- Moving plate of a holding brake. Springs press it on a friction disc; an electromagnet pulls it back 0.2 mm.
- Datum: motor axis; angles anticlockwise from the right, seen from the shaft end.
- Magnet: outside 72 mm, inner pole 21 to 37.5 mm, outer pole from 54 mm.
- Six springs, 6 mm outside, bear on it at R 31.25, every 60° from 0°; 330 N in all.
- Friction ring: 42 to 56 mm in diameter, must be fully backed.
- Three fixed posts, 5.4 mm, at R 31.25, at 90, 210 and 330°, guide it and take its 3.3 N m. Its share of the brake's rotational play: under 15 angular minutes.
- An 18 mm shaft turns through it.
- Wiring 15.6 mm wide passes at 30 and 150°, from R 28.9 outward.
- 4,000 a year.

A flat magnetic plate with a notched outline: laser cut from S235, then ground on both faces, since flatness counts in a 0.2 mm gap.

The thickness follows from the flux. At the edge of the inner pole 5.8 mm gives π · 37.5 · 5.8 = 683 mm², against 724 mm² of pole face that the plate covers. Outside it matches the magnet's 72 mm; the 22 mm bore clears the shaft by 2 mm.

Notches 20 mm wide at 30 and 150° let the wiring by; a third at 270° lets the plate fit in any of three positions. Their floors lie at R 28.5, which clears the wiring by 0.4 mm, though only by 0.23 mm at the notches' 3.2 mm corner radii, and still backs the friction ring, whose edge is at R 28, by half a millimetre.

The post holes are reamed to 5.5 mm. The 0.1 mm of play lets the plate slide and gives 0.1/31.25 rad, or 11 minutes. The torque puts 3.3/0.03125 = 106 N on the posts together, which is light for holes this deep.

The model, in OpenSCAD:

```openscad
// Brake armature.

$fn = 192;

TEETH = 12;
PITCH = 360 / TEETH;
PHASE_TEETH = [6, 5, 4];  // the middle one puts wiring at 150 degrees
THERMOSTAT_TEETH = [0, 1, 2];  // the middle one puts wiring at 30 degrees
PHASE_WAY = PITCH * PHASE_TEETH[1];
THERMOSTAT_WAY = PITCH * THERMOSTAT_TEETH[1];
BRAKE_WAY = 270;
WAY_R = 32.5;
LEAD_PLUG_T = 5.2;
GUIDE_T = 1;
GUIDE_FLOOR = WAY_R - LEAD_PLUG_T / 2;
GUIDE_BACK = GUIDE_FLOOR - GUIDE_T;
BRAKE_D = 72;
BRAKE_R = 31.25;
BRAKE_SCREWS = [90, 210, 330];
// width, floor and corner radius; the floor is 0.4 clear of the wiring
NOTCH_W = 20;
NOTCH_FLOOR = GUIDE_BACK - 0.4;
NOTCH_R = 3.2;
BRAKE_NOTCHES = [PHASE_WAY, THERMOSTAT_WAY, BRAKE_WAY];
ARMATURE_T = 5.8;
ARMATURE_BORE = 22;
ARMATURE_HOLE = 5.5;
eps = 0.01;

module notch(floor) {
    beyond = BRAKE_D / 2 + 5;
    hull() {
        for (side = [-1, 1])
            translate([floor + NOTCH_R, side * (NOTCH_W / 2 - NOTCH_R)])
                circle(NOTCH_R);
        translate([floor + NOTCH_R, -NOTCH_W / 2])
            square([beyond - floor - NOTCH_R, NOTCH_W]);
    }
}

// The armature's outline: a ring with three equal notches.
module notched_ring(bore) {
    difference() {
        circle(d = BRAKE_D);
        circle(d = bore);
        for (angle = BRAKE_NOTCHES)
            rotate(angle) notch(NOTCH_FLOOR);
    }
}

module armature() {
    difference() {
        linear_extrude(ARMATURE_T) notched_ring(ARMATURE_BORE);
        for (angle = BRAKE_SCREWS)
            rotate(angle) translate([BRAKE_R, 0, -eps])
                cylinder(d = ARMATURE_HOLE, h = ARMATURE_T + 2 * eps);
    }
}

armature();
```
